A belt guard on our shredder has a fixed back sheet, held along its foot, and a hood of 2 mm sheet that lifts off. Something inside the hood's top must tie the upper edge of the back to it, or the tall sheet stands loose beside a running belt. It stays with the hood.

Take the guard's middle at deck level as datum:
- hood: inside of its top 568 up, flat from x = -527 to 527
- back sheet: 2 thick, with slots for M8 at x = 0 and ±390, 555.5 up; M8 x 10 bolts come through from behind
- belt: its edge runs 22 in front of the back sheet's front face.

Nothing may reach the belt, even with the bolts fully in. Dust and damp get in. The hood comes off for every belt change. 80 a year.

The bolts come from behind and the hood must come free of them, so the hood needs threads of its own. Two millimetres of sheet would hold fewer than two turns of M8. A bar 10 thick takes the 8 mm of bolt that passes the back sheet, about six turns, and the bolt's end stays inside it. That leaves 12 mm to the belt.

The bar is 25 high. With its threads on the middle line, 555.5 up, its upper edge meets the hood's top at 568 and is welded there. At 830 long it reaches 25 past the outer bolts and stays on the flat part of the top, clear of the rounded corners.

It is mild steel flat bar, which welds well to the hood. It is sawn to length, drilled and tapped at three places, and powder-coated together with the hood.

CAD program (build123d, mm):

```python
"""Top cleat. The origin is 555.5 above the guard's middle at deck level, on the face that meets the back sheet; y is up and z points toward the belt."""

from build123d import *

UP = (Align.CENTER, Align.CENTER, Align.MIN)
SHEET = 2
GUARD_H = 570
CLEAT_H = 25
CLEAT_T = 10
GUARD_SCREWS_X = [(k - 2) * 390 for k in range(5)]
TOP_CLEAT_Z = GUARD_H - SHEET - CLEAT_H / 2
TOP_CLEAT_SCREWS = [(x, TOP_CLEAT_Z) for x in GUARD_SCREWS_X[1:-1]]  # they tie the back sheet to the hood


def boss(d, z0, z1, at=((0, 0),), plane=Plane.XY, mode=Mode.ADD):
    """Cylinders square to a plane, between two heights above it."""
    with Locations(*[plane.location * Pos(x, y, (z0 + z1) / 2) for x, y in at]):
        Cylinder(d / 2, abs(z1 - z0), mode=mode)


def drill(d, depth, at=((0, 0),), plane=Plane.XY):
    boss(d, 0, -depth, at, plane, Mode.SUBTRACT)


def plate(length, width, t, *holes):
    """A plate or flat bar on z = 0, with through holes given as (diameter, places)."""
    with BuildPart() as piece:
        Box(length, width, t, align=UP)
        for d, places in holes:
            drill(d, t, places, Plane.XY.offset(t))
    return piece.part


result = plate(2 * (TOP_CLEAT_SCREWS[-1][0] + CLEAT_H), CLEAT_H, CLEAT_T, (8, [(x, 0) for x, _ in TOP_CLEAT_SCREWS]))
```
